A drone's forward camera is mounted on a removable plate that closes the nose of its front panel.

Datum: the camera's axis where it crosses the nose's front plane; x right, z up, y forward.

- Camera: 34 x 34 mm body behind the plane; M2 threads on a 30 mm square; lens barrel 15 mm across, 6 mm forward of the plane.
- Nose outline: x = ±25.5, z = -25.5 to 20.3 mm. Inside, it is 44 mm wide and open from z = -17.5 to 18 mm; in its front 6.3 mm, it is open down to z = -23 mm.
- Fixing: 2.2 x 6.5 mm tapping screws through the nose's sides at y = -3.5 mm, their heads seated at x = ±24. Right: z = -15 and 3.5; left: z = -15 and 9.5.
- A slot 2.5 mm high and 3.9 mm deep runs along the nose's lower edge. It is 47.4 mm wide at the front and narrows evenly to 39.6 mm at the back, where the nose's floor has its half of a 3 mm drain hole, centred at x = 0, y = -3.7 mm.
- Rain and small knocks; water must be able to leave.
- 100 a year.

The plate carries the camera, so it must sit firmly and still come off. Printed PA12 lets the lugs, bezel and tongue grow from one 3.5 mm plate without tooling.

Two lugs reach 7 mm back into the nose. They are 4.4 mm thick, which leaves 0.2 mm to the nose's walls and 0.4 mm to the camera. Pilot holes of 1.7 mm take the side screws. A 2.3 mm tongue fits the slot below and closes the nose's floor. Drain holes pass through it.

The lens opening is 16.2 mm for the 15 mm barrel. A tapered bezel stands 2.5 mm out from the face and ends level with the lens, so a flat obstacle meets plastic as soon as glass. The four camera screws pass through 2.3 mm holes, their heads sunk 2 mm, with 1.5 mm of plate left beneath. The plate's edges slope back to the nose's outline.

CAD program (build123d, mm):

```python
"""Faceplate. The origin lies 8 mm behind the nose's front plane and 20.5 mm below the camera's axis."""

import math
from build123d import *

BELLY_T = 5
PANEL_H = 40.8
NOSE_Y = 8
NOSE_HALF = 25.5
NOSE_ROOM = 22
FACE_T = 3.5
PILOT_Z = 20.5
PILOT_HOLES = 30
FACE_SCREW_Y, FACE_SEAT_X, CHIN_Y, CHIN_T, CHIN_DRAINS = 4.5, 24, 4.3, 2.5, [(11, 7), (-11, 7)]
FACE_SCREWS = [(1, 5.5), (1, 24), (-1, 5.5), (-1, 30)]
TOP = (Align.CENTER, Align.CENTER, Align.MAX)


def sin(a):
    return math.sin(math.radians(a))


def cos(a):
    return math.cos(math.radians(a))


def level(z):
    return Plane.XY.offset(z)


def across(y):
    """The x-z plane at y; it faces -y."""
    return Plane.XZ.offset(-y)


def grid(size, at=(0, 0)):
    return [(at[0] + i * size[0] / 2, at[1] + j * size[1] / 2) for i in (1, -1) for j in (1, -1)]


def rounded(points):
    """A face through corners (x, y) or (x, y, radius)."""
    spots, marks = [Vector(*p[:2]) for p in points], []
    for i, p in enumerate(points):
        here = spots[i]
        a, b = (spots[i - 1] - here).normalized(), (spots[(i + 1) % len(spots)] - here).normalized()
        r, half = p[2] if len(p) > 2 else 0, a.get_angle(b) / 2
        reach = r * cos(half) / sin(half)
        marks.append((here + a * reach, here + (a + b).normalized() * (r / sin(half) - r) if r else None, here + b * reach))
    edges = []
    for i, (start, middle, end) in enumerate(marks):
        if (start - marks[i - 1][2]).length > 1e-6:
            edges.append(Edge.make_line(marks[i - 1][2], start))
        if middle is not None:
            edges.append(Edge.make_three_point_arc(start, middle, end))
    face = Face(Wire(edges))
    return face if face.normal_at().Z > 0 else -face


def both_sides(points, axis="x"):
    """Half an outline, continued by its mirror image about that axis."""
    flip = (lambda p: (p[0], -p[1], *p[2:])) if axis == "x" else (lambda p: (-p[0], *p[1:]))
    return points + [flip(p) for p in reversed(points) if flip(p)[:2] != tuple(p[:2])]


def prism(plane, points, amount, mode=Mode.ADD, both=False):
    extrude(plane * rounded(points), amount, dir=plane.z_dir, both=both, mode=mode)


def holes(plane, spots, d, depth):
    """Round holes that go down from a plane."""
    with Locations(plane), Locations(*spots):
        Cylinder(d / 2, depth, align=TOP, mode=Mode.SUBTRACT)


def swelling(rows, mode=Mode.ADD, x=0):
    """A swelling of a panel through rows (y, half width, bottom, top, corner radius)."""
    loft([across(y) * rounded([(x - half, z0, r), (x + half, z0, r), (x + half, z1, r), (x - half, z1, r)]) for y, half, z0, z1, r in rows], ruled=True, mode=mode)


def chin(gap):
    """The faceplate's tongue under the nose."""
    return both_sides([(NOSE_HALF - 2 + 2 * gap, NOSE_Y + gap), (NOSE_HALF - 2 - NOSE_Y + CHIN_Y, CHIN_Y - gap)], "y")


def face_screw(side, z, x=FACE_SEAT_X):
    return Pos(side * x, FACE_SCREW_Y, z) * Rot(0, 90 * side, 0)


with BuildPart() as part:
    front = NOSE_Y + FACE_T
    swelling([(NOSE_Y, NOSE_HALF, -BELLY_T, PANEL_H, 2), (front, NOSE_HALF - 3.4, 0.7 - BELLY_T, PANEL_H - 0.7, 4)])
    prism(level(-BELLY_T), chin(0), CHIN_T - 0.2)
    holes(level(CHIN_T - BELLY_T), [(0, CHIN_Y)], 3, CHIN_T)
    holes(level(CHIN_T - BELLY_T), CHIN_DRAINS, 2.5, CHIN_T)
    with Locations(across(front)), Locations((0, PILOT_Z)):
        Cone(9.3, 11.3, 2.5, align=TOP)
        with Locations((0, 9.5)):
            Box(5, 5, 2.5, align=TOP)
    with BuildSketch(across(NOSE_Y)), Locations((0, PILOT_Z)):
        Circle(8.1)
        with Locations((0, 8.5)):
            Rectangle(2.6, 4.6)
    extrude(amount=-8, mode=Mode.SUBTRACT)
    with Locations((0, NOSE_Y - 3.5, 20)), GridLocations(2 * NOSE_ROOM - 4.8, 0, 2, 1):
        Box(4.4, 7, 33.6)
    for side, z in FACE_SCREWS:
        holes(face_screw(side, z, NOSE_ROOM), [(0, 0)], 1.7, NOSE_ROOM)
    spots = grid((PILOT_HOLES, PILOT_HOLES), (0, PILOT_Z))
    holes(across(NOSE_Y), spots, 2.3, FACE_T)
    holes(across(front - 2), spots, 4.4, 2)

result = part.part
```
